This part holds a mass spectrometer's 4 kV inlet on the cabinet's front. The earthed spray chamber shuts against it as a door. Distances run forward from the front wall and outward from the ion axis:

- **Inlet housing:** 54 mm across, standing out 3 mm; it sets the axis.
- **Ceramic insulator:** 75.7 × 12 mm, back at 28.5 mm, with a 16 mm neck behind. Four M4 screws at 21 mm radius pass through to the housing.
- **End plate at 4 kV:** 82 × 3 mm, back at 40.5 mm, on a 76 × 2 mm ring that seals off the cabinet.
- **Two M8 terminals:** from behind, 33 mm left and right.
- **Door:** face at 60.5 mm, ring 95 × 3 mm, hinges left, latch right pulling 198 N.
- **M8 × 1 door sensor and door switch:** 48 mm left and right, 35 mm up.
- **Drain fitting:** M10 × 1, underneath at 48.5 mm.
- **Three M4 × 60 screws to nuts in the front wall:** 46 mm left and 51 mm up, 48 mm right and 50 mm down, 44 mm left and 52 mm down. The last one earths the door, whose spring plunger presses on its head at 56.5 mm.
- **Two hinge arms, 12 mm thick, on the left side:** M4 × 20 screws at 29.5 and 44.5 mm, 10 mm up and 44 mm down.
- **Latch on the right side:** M3 × 8 screws at 29.5 and 41 mm, level with the axis.

The cabinet's cover leaves an opening of 114 × 126 mm. Solvents wet the inside. We make 500 a year.

The mount stands between 4 kV and earth and is wetted by solvents, so it is glass-filled PPS. I mill it from a block, because its floor, at least 25.5 mm thick, would sink and form voids if moulded.

- **Insulation:** a 90 mm recess leaves 4 mm round the end plate. The wall runs 20 mm from the recess's floor to the door, so on the wetted side the surface path to earth is 24 mm.
- **Door ring:** a groove 4 mm wide and 2.5 mm deep squeezes the 3 mm ring by 17% when the door seats on the 110 mm rim.
- **Plate ring:** a seat 81 mm across and 1.6 mm deep squeezes the 2 mm ring by 20%.
- **Centring:** a 54.1 mm recess in the back fits the inlet housing. The holes for the M4 wall screws are 5.5 mm, so that the mount follows the housing and not the wall.
- **Drain:** its hole opens at the bottom of the recess, where liquid collects.

The body is 112 × 124 mm and passes the cover with 1 mm all round.

The part in CadQuery (millimetres):

```python
"""Source mount. The part's z runs forward from the front wall along the ion axis, x to the right and y up.

FRONT, MOUNT_FACE and the names that end in _X count from the cabinet's middle, 301.5 mm behind the wall's face.
"""

import cadquery as cq

PITCH = {3: 0.5, 4: 0.7}

DEPTH = 600
SHEET = 1.5
FRONT = DEPTH / 2 + SHEET
GROOVE_W = 4
SEAT_W = 5
SEAT_D = 1.6
HOUSING_D = 54
REGISTER = 3  # the housing's end centres the source mount
INSULATOR_X = 330
INSULATOR_D = 76
INSULATOR_T = 12
TERMINAL_R = 33
TERMINALS = [(-TERMINAL_R, 0), (TERMINAL_R, 0)]
MOUNT_W, MOUNT_H, MOUNT_R, MOUNT_FACE, DOOR_X = 112, 124, 5, 358, 362
RIM_D, RECESS_D, DOOR_SEAL_D, DOOR_GROOVE = 110, 90, 100, (GROOVE_W, 2.5)
PLATE_X = INSULATOR_X + INSULATOR_T
EARTH_SPOT, WASHER_T = (-44, -52), 0.8
MOUNT_SCREWS = [(MOUNT_FACE - 5, [(-46, 51), (48, -50)]), (MOUNT_FACE - 2.8, [EARTH_SPOT])]
INTERLOCKS = [(48, 35), (-48, 35)]
DRAIN = (0, 350 - FRONT)  # takes the laboratory's tube to its vented waste bottle
HINGE_T = 12
ARM_SCREWS = [(z + 16, DOOR_X + x - FRONT) for z in (-60, -6) for x in (-31, -16)]
LATCH_SCREWS = [(0, 353 + x - FRONT) for x in (-10.5, -22)]


def cylinders(d, low, high, spots=((0, 0),)):
    """Upright cylinders between two heights."""
    return cq.Workplane("XY", origin=(0, 0, low)).pushPoints(spots).circle(d / 2).extrude(high - low)


def tapped(x, way, spots, d, screw):
    """Blind threads for screws of that length: two pitches of spare thread, two more of core hole."""
    side = cq.Workplane("YZ", origin=(x, 0, 0)).pushPoints(spots)
    thread = side.circle(d / 2).extrude(way * (screw + 2 * PITCH[d]))
    side = cq.Workplane("YZ", origin=(x, 0, 0)).pushPoints(spots)
    core = side.circle((d - PITCH[d]) / 2).extrude(way * (screw + 4 * PITCH[d]))
    return thread.union(core)


length = DOOR_X - FRONT
insulator, plate = INSULATOR_X - FRONT, PLATE_X - FRONT

mount = (
    cq.Workplane("XY")
    .rect(MOUNT_W, MOUNT_H)
    .extrude(MOUNT_FACE - FRONT)
    .edges("|Z")
    .fillet(MOUNT_R)
    .union(cylinders(RIM_D, 0, length))
    .cut(cylinders(HOUSING_D + 0.1, 0, REGISTER))
    .cut(cylinders(25, REGISTER, insulator))
    .cut(cylinders(INSULATOR_D, insulator, plate))
    .cut(cylinders(RECESS_D, plate, length))
    # the end plate's ring shuts off all that lies behind it
    .cut(cylinders(INSULATOR_D + SEAT_W, plate - SEAT_D, plate))
)

wide, deep = DOOR_GROOVE
groove = (
    cq.Workplane("XY", origin=(0, 0, length - deep))
    .circle((DOOR_SEAL_D + wide) / 2)
    .circle((DOOR_SEAL_D - wide) / 2)
    .extrude(deep)
)
mount = mount.cut(groove)

insulator_screws = (
    cq.Workplane("XY").polarArray(21, 45, 360, 4).circle(4.5 / 2).extrude(insulator + 3)
)
mount = mount.cut(insulator_screws)

for seat, spots in MOUNT_SCREWS:
    # wide, so that the mount follows the housing
    mount = mount.cut(cylinders(5.5, 0, seat - FRONT, spots))
    mount = mount.cut(cylinders(11, seat - WASHER_T - FRONT, length, spots))

mount = (
    mount.cut(cylinders(8, 0, length, INTERLOCKS))
    .cut(cylinders(11, 0, length - 2.7 - 13, INTERLOCKS))
    .cut(cylinders(6.75, 0, length, TERMINALS))
    .cut(cylinders(8, 0, 12, TERMINALS))
)

for d, depth in ((10, 10), (9, 20)):
    drain = cq.Workplane("XZ", origin=(0, -MOUNT_H / 2, 0)).center(*DRAIN).circle(d / 2).extrude(-depth)
    mount = mount.cut(drain)

mount = mount.cut(tapped(-MOUNT_W / 2 - HINGE_T, 1, ARM_SCREWS, 4, 20))
mount = mount.cut(tapped(MOUNT_W / 2 + 1, -1, LATCH_SCREWS, 3, 8))

result = mount
```
